Design the middle storey of a cube-shaped classroom robot (1,000 a year), 73 mm square with 5.1 mm bevels, between seams at z 35.4 and z 68 above the table; x runs across and y rearward from the centre. It holds a 55 × 56.4 main board with its top at z 60 and screws at x ±21, y −20.5 and 30, whose USB-C socket (x 0), slide switch (x 12.4) and charge lamps (x −13.1) face the rear; a battery cover's two 1.6 mm tongues at x ±24.8, z 36.4 to 41.4, reaching forward to y −27; and a face whose dovetails flare from x ±29.4 to ±31.9 and end at y −31.6. By hand it joins the shell below, whose inner side faces are at x ±34.7, and takes the lid's 33 mm catches, 5.3 deep with a 0.45 barb, and its 4 × 2.4 tabs at y ±26.5, 4 deep; it stays on under a 50 N squeeze, and passes a 50 N push to the servos' 11.6 mm collars at y 23, z 25, x 30.2 to 34.2. The face's distance sensor has a 9.9 mm wide socket that comes down from above with it and reaches back to y −26.7, at z 57.6 to 65.2. Four leads from the shell below, two a side, bring their 7.9 × 4 mm plugs up past the main board.

The squeeze decides the side walls. They are 4 mm thick with a 6 × 6 mm rib along the lower edge, so a gripping hand hardly moves the lower catches. Near the top they thin to 1.8 mm, which leaves room for the lid's catches.

The board hangs under four lugs that start at the upper seam. PLA printed top down puts those lugs on the bed, and the lower catches grow last.

Each lower catch is 33 mm long with a 0.6 mm barb. Its holding face leans 40 degrees, so a firm pull still parts the shells. Two feet reach down to 0.2 mm above the servo collars and take the push there.

At the front, a bulkhead at y −27.6 has slots for the cover's tongues and a notch for the distance sensor's socket and the cables. Dovetail grooves in the corner posts guide the face. Beside the board, a 9 mm chute in each wall widens the gap from 5 to 7.2 mm for plugs. The USB window, 12.6 × 6.8 mm, takes the plug's body.

The part in FreeCAD (millimetres):

```python
"""Middle shell."""

import math
import FreeCAD as App
import Part
from FreeCAD import Vector

CUBE = 73
BEVEL = 5.1  # the four upright edges
WALL = 1.8
UNDER = 11  # ground clearance
BOTTOM_H, MIDDLE_H = 24.4, 32.6
HALF = CUBE / 2
FLAT = HALF - BEVEL
INNER = HALF - WALL
LOW_SEAM = UNDER + BOTTOM_H
HIGH_SEAM = LOW_SEAM + MIDDLE_H
FIT, LEAD_IN = 0.2, 0.4  # play between printed pieces, and the chamfer at the mouth of a seat
GRIP_L, GRIP_DEEP = 32.4, 1
GRIP_UP, GRIP_KNEE, GRIP_TOP_L = 6.3, 1.8, 26.8
GRIP_DOWN, GRIP_CORNER = 2.2, 1
CATCH_L, CATCH_T, CATCH_DROP, CATCH_ROOT, GRIP_BACK = 33, 1.4, 5.3, 1, 0.5  # behind the lid's recess the wall is the catch's spring
BARB, LID_BARB, BARB_L, BARB_AT, BARB_PLAY, BARB_LAND = 0.6, 0.45, 20, 2.4, 0.1, 0.3
BARB_HOLD = 40  # the holding face leans this far from upright, so that a pull parts the shells
STOP_L, STOP_W, STOP_H = 3, 1.8, 2  # blocks at the ends of each catch
GUIDE_Y = 26.5
GUIDE_L = 4
GUIDE_T = 2.4
GUIDE_DROP = 4
SIDE_WALL, RIM_W, RIM_H = 4, 6, 6  # the middle shell's side walls and the rib along their lower edge bear a hand's grip
CHUTE_L, CHUTE_DROP = 9, 3  # where the thick wall steps back to let a plug from below pass the main board
PILOT_D = 1.6
PILOT_SINK = 0.3
TYRE_D = 50
AXLE_Y, AXLE_Z = 23, TYRE_D / 2
COLLAR_D = 11.6
FOOT_W, FOOT_T = 6, RIM_W - WALL  # the middle shell's foot over each servo's collar
PCB_T = 1.6
TENON_X, TENON_NECK, DOVETAIL, DOVETAIL_LAND = 29.6, 1, 2.5, 1.6
BULKHEAD_Y, BULKHEAD_CORNER = -27.6, 4
NOTCH_W, NOTCH_TOP_W, NOTCH_CORNER, NICHE_W, NICHE_DEEP = 16, 26, 2.5, 19, 0.6
NOTCH_KNEE, NOTCH_Z, NICHE_Z = HIGH_SEAM - 4, HIGH_SEAM - 11, HIGH_SEAM - 16
MAIN_TOP = HIGH_SEAM - 8
MAIN_Z = MAIN_TOP - PCB_T
LUG_X, LUG_Y, LUG_D, LUG_FOOT = 21, (-20.5, 30), 6, 14
SHELF_W, SHELF_T = 5, 2
USB_H = 3.26
USB_WINDOW = (12.6, 6.8)
SWITCH_X = 12.4
SWITCH_WINDOW = (7, 4)
SWITCH_DISH = 1.2
SWITCH_H = 4.4
LAMP_X = -13.1
LAMP_WINDOW = (9.6, 4)
PACK_L = 47
PACK_Z = 38
PACK_PLAY = 0.5
COVER_T = 1.6
COVER_Z = PACK_Z - COVER_T
COVER_X = PACK_L / 2 + PACK_PLAY + COVER_T
TAB_H = 5
SILL_W = 7
SILL_DROP = 2.4
SIDES = (-1, 1)


def block(xs, ys, zs):
    """A box between two values on each axis."""
    return Part.makeBox(xs[1] - xs[0], ys[1] - ys[0], zs[1] - zs[0], Vector(xs[0], ys[0], zs[0]))


def pilots(places, depth):
    """Holes for thread-forming screws, upward from each place."""
    holes = []
    for place in places:
        holes.append(Part.makeCylinder(PILOT_D / 2, depth, place))
        holes.append(Part.makeCone(PILOT_D / 2 + PILOT_SINK, PILOT_D / 2, PILOT_SINK, place))
    return holes


def outline(points):
    """The face within a closed polygon."""
    return Part.Face(Part.makePolygon([*points, points[0]]))


def both_sides(points):
    """The whole outline from its right half."""
    return [*points, *[(-u, v) for u, v in reversed(points)]]


def level(z, points):
    """An outline on the level plane at z."""
    return outline([Vector(x, y, z) for x, y in points])


def upright(y, points):
    """An outline on the plane across the robot at y, with x to the right and z up."""
    return outline([Vector(x, y, z) for x, z in points])


def lengthwise(x, points):
    """An outline on the plane along the robot at x."""
    return outline([Vector(x, y, z) for y, z in points])


def rounded(center, width, height, radius):
    """The wire of an upright rectangle with round corners, across the robot."""
    arcs = []
    for i, (sx, sz) in enumerate(((1, 1), (-1, 1), (-1, -1), (1, -1))):
        middle = center + Vector(sx * (width / 2 - radius), 0, sz * (height / 2 - radius))
        angles = [math.radians(90 * i + turn) for turn in (0, 45, 90)]
        arcs.append([middle + Vector(radius * math.cos(a), 0, radius * math.sin(a)) for a in angles])
    edges = []
    for arc, following in zip(arcs, arcs[1:] + arcs[:1]):
        edges.append(Part.Arc(*arc).toShape())
        edges.append(Part.makeLine(arc[2], following[0]))
    return Part.Wire(edges)


def add_catches(body, seam, reach):
    """On the shell above a seam: a finger recess each side, and behind it the catch that hangs into the shell below, with a barb of that reach."""
    face, back, slope = INNER - FIT, INNER - FIT - CATCH_T, math.tan(math.radians(BARB_HOLD))
    tip, end = seam - BARB_AT - BARB_PLAY - reach / slope, seam - CATCH_DROP
    catch = [(INNER, seam), (INNER, seam + GRIP_UP + GRIP_BACK), (INNER - GRIP_BACK, seam + GRIP_UP), (INNER - GRIP_BACK, seam + CATCH_ROOT + INNER - GRIP_BACK - back),
             (back, seam + CATCH_ROOT), (back, end), (face - LEAD_IN, end), (face, end + LEAD_IN), (face, seam)]
    barb = [(face, end + LEAD_IN), (INNER + reach, tip - BARB_LAND), (INNER + reach, tip), (face, tip + (reach + FIT) / slope)]
    recess = both_sides([(GRIP_L / 2, seam - GRIP_DEEP), (GRIP_L / 2, seam + GRIP_KNEE), (GRIP_TOP_L / 2, seam + GRIP_UP)])
    for s in SIDES:
        body = body.cut(lengthwise(s * HALF, recess).extrude(Vector(-s * GRIP_DEEP, 0, -GRIP_DEEP)))
        body = body.fuse(upright(-CATCH_L / 2, [(s * x, z) for x, z in catch]).extrude(Vector(0, CATCH_L, 0))).removeSplitter()
        body = body.fuse(upright(-BARB_L / 2, [(s * x, z) for x, z in barb]).extrude(Vector(0, BARB_L, 0))).removeSplitter()
    return body


def add_keepers(body, seam, reach, front_stop=STOP_L):
    """On the shell below a seam: the lower half of each recess, a groove for the barb and a stop at each end of the catch."""
    lip, deep = seam - BARB_AT, reach + FIT / 2
    root = lip - deep / math.tan(math.radians(BARB_HOLD))
    groove = [(INNER, lip), (INNER + deep, root), (INNER + deep, root - BARB_LAND - FIT), (INNER, seam - CATCH_DROP)]
    recess = both_sides([(GRIP_L / 2 - GRIP_CORNER, seam - GRIP_DOWN), (GRIP_L / 2, seam - GRIP_DOWN + GRIP_CORNER), (GRIP_L / 2, seam + GRIP_DEEP)])
    stop = [(INNER, seam), (INNER - STOP_W, seam), (INNER - STOP_W, seam - STOP_H), (INNER, seam - STOP_H - STOP_W)]
    groove_l = BARB_L + 4 * FIT
    for s in SIDES:
        body = body.cut(lengthwise(s * HALF, recess).extrude(Vector(-s * GRIP_DEEP, 0, GRIP_DEEP)))
        body = body.cut(upright(-groove_l / 2, [(s * x, z) for x, z in groove]).extrude(Vector(0, groove_l, 0)))
        for end, length in zip(SIDES, (front_stop, STOP_L)):
            body = body.fuse(upright(end * (CATCH_L / 2 + FIT), [(s * x, z) for x, z in stop]).extrude(Vector(0, end * length, 0))).removeSplitter()
    return body


groove_x, groove_y = TENON_X + DOVETAIL, -HALF + TENON_NECK + DOVETAIL
run = BULKHEAD_Y - groove_y - DOVETAIL_LAND
room_front, room_bevel = BULKHEAD_Y + WALL, BEVEL - WALL * (2 - math.sqrt(2))
outside = both_sides([(groove_x - run, BULKHEAD_Y), (groove_x, groove_y + DOVETAIL_LAND), (groove_x, groove_y), (TENON_X, -HALF + TENON_NECK),
                      (TENON_X, -HALF), (FLAT, -HALF), (HALF, -FLAT), (HALF, FLAT), (FLAT, HALF)])
inside = both_sides([(INNER - BULKHEAD_CORNER, room_front), (INNER, room_front + BULKHEAD_CORNER), (INNER, INNER - room_bevel), (INNER - room_bevel, INNER)])
notch = both_sides([(NOTCH_W / 2 - NOTCH_CORNER, NOTCH_Z), (NOTCH_W / 2, NOTCH_Z + NOTCH_CORNER), (NOTCH_W / 2, NOTCH_KNEE), (NOTCH_TOP_W / 2, HIGH_SEAM)])

middle = level(LOW_SEAM, outside).extrude(Vector(0, 0, MIDDLE_H))
middle = middle.cut(level(LOW_SEAM, inside).extrude(Vector(0, 0, MIDDLE_H)))

# thick side walls, up to under the lid's catches, with a rib along their lower edge
lining, rib, top = HALF - SIDE_WALL, HALF - RIM_W, HIGH_SEAM - CATCH_DROP - FIT
side = [(INNER, LOW_SEAM), (INNER, top), (lining, top - SIDE_WALL + WALL), (lining, LOW_SEAM + RIM_H + RIM_W - SIDE_WALL), (rib, LOW_SEAM + RIM_H), (rib, LOW_SEAM)]
chute = [(INNER, top), (INNER, MAIN_Z - CHUTE_DROP), (lining, MAIN_Z - CHUTE_DROP - SIDE_WALL + WALL), (lining, top)]
for s in SIDES:
    middle = middle.fuse(upright(room_front, [(s * x, z) for x, z in side]).extrude(Vector(0, INNER - room_bevel / 2 - room_front, 0))).removeSplitter()
    middle = middle.cut(upright(room_front + BULKHEAD_CORNER, [(s * x, z) for x, z in chute]).extrude(Vector(0, CHUTE_L, 0)))

# four lugs that the main board hangs under, and the shelf over its USB port and switch
lugs = []
for y, wall, foot_l in ((LUG_Y[0], room_front, LUG_FOOT), (LUG_Y[1], INNER, LUG_D)):
    for s in SIDES:
        x = s * LUG_X
        left, right = Vector(x - LUG_D / 2, y, MAIN_TOP), Vector(x + LUG_D / 2, y, MAIN_TOP)
        nose = Vector(x, y + math.copysign(LUG_D / 2, y - wall), MAIN_TOP)
        base = Part.makePolygon([left, Vector(x - foot_l / 2, wall, MAIN_TOP), Vector(x + foot_l / 2, wall, MAIN_TOP), right])
        lug = Part.Face(Part.Wire([*base.Edges, Part.Arc(right, nose, left).toShape()]))
        lugs.append(lug.extrude(Vector(0, 0, HIGH_SEAM - MAIN_TOP)))
middle = middle.multiFuse(lugs).removeSplitter()
middle = middle.fuse(block((-LUG_X + LUG_D / 2, LUG_X - LUG_D / 2), (INNER - SHELF_W, INNER), (HIGH_SEAM - SHELF_T, HIGH_SEAM))).removeSplitter()
for hole in pilots([Vector(s * LUG_X, y, MAIN_TOP) for y in LUG_Y for s in SIDES], HIGH_SEAM - MAIN_TOP):
    middle = middle.cut(hole)

# notch and niche for the distance sensor's socket
middle = middle.cut(upright(BULKHEAD_Y, notch).extrude(Vector(0, WALL, 0)))
niche = [(BULKHEAD_Y, NOTCH_KNEE), (BULKHEAD_Y + NICHE_DEEP, NOTCH_KNEE), (BULKHEAD_Y + NICHE_DEEP, NICHE_Z + NICHE_DEEP), (BULKHEAD_Y, NICHE_Z)]
middle = middle.cut(lengthwise(-NICHE_W / 2, niche).extrude(Vector(NICHE_W, 0, 0)))

for s in SIDES:
    # a slot for each tab of the battery cover, over a sill that reaches below the seam
    x = s * (COVER_X - COVER_T / 2)
    middle = middle.fuse(block((x - SILL_W / 2, x + SILL_W / 2), (BULKHEAD_Y, room_front), (LOW_SEAM - SILL_DROP, LOW_SEAM))).removeSplitter()
    middle = middle.cut(block((x - COVER_T / 2 - FIT, x + COVER_T / 2 + FIT), (BULKHEAD_Y, room_front), (COVER_Z, COVER_Z + TAB_H + 2 * FIT)))
    # a pocket in the corner post for the lid's front tab
    pocket = [(INNER, HIGH_SEAM), (INNER, HIGH_SEAM - GUIDE_DROP - FIT), (INNER - GUIDE_T - 2 * FIT, HIGH_SEAM - GUIDE_DROP - GUIDE_T - 3 * FIT), (INNER - GUIDE_T - 2 * FIT, HIGH_SEAM)]
    front = -GUIDE_Y - GUIDE_L / 2 - 2 * FIT
    middle = middle.cut(upright(front, [(s * x, z) for x, z in pocket]).extrude(Vector(0, room_front + BULKHEAD_CORNER - front, 0)))

# windows for the USB plug, the master switch and the charge lamps
switch = Vector(SWITCH_X, HALF, MAIN_TOP + SWITCH_H / 2)
for window in (
    rounded(Vector(0, HALF, MAIN_TOP + USB_H / 2), *USB_WINDOW, 1.5),
    rounded(switch, *SWITCH_WINDOW, 1),
    rounded(Vector(LAMP_X, HALF, MAIN_TOP + LAMP_WINDOW[1] / 2), *LAMP_WINDOW, 0.5),
):
    middle = middle.cut(Part.Face(window).extrude(Vector(0, -WALL, 0)))
dish_rim = rounded(switch, *(size + 2 * SWITCH_DISH for size in SWITCH_WINDOW), 1 + SWITCH_DISH)
dish_floor = rounded(switch - Vector(0, SWITCH_DISH, 0), *SWITCH_WINDOW, 1)
middle = middle.cut(Part.makeLoft([dish_rim, dish_floor], True, True))

# a hand on the lid bears through these feet on the servos, close to the wheels
sole, toe = AXLE_Z + COLLAR_D / 2 + FIT, INNER - FOOT_T
foot = [(toe, LOW_SEAM), (toe, sole), (INNER - FIT - LEAD_IN, sole), (INNER - FIT, sole + LEAD_IN), (INNER - FIT, LOW_SEAM)]
for s in SIDES:
    middle = middle.fuse(upright(AXLE_Y - FOOT_W / 2, [(s * x, z) for x, z in foot]).extrude(Vector(0, FOOT_W, 0))).removeSplitter()
middle = add_catches(middle, LOW_SEAM, BARB)
middle = add_keepers(middle, HIGH_SEAM, LID_BARB)

result = middle.removeSplitter()
Part.show(result)
```
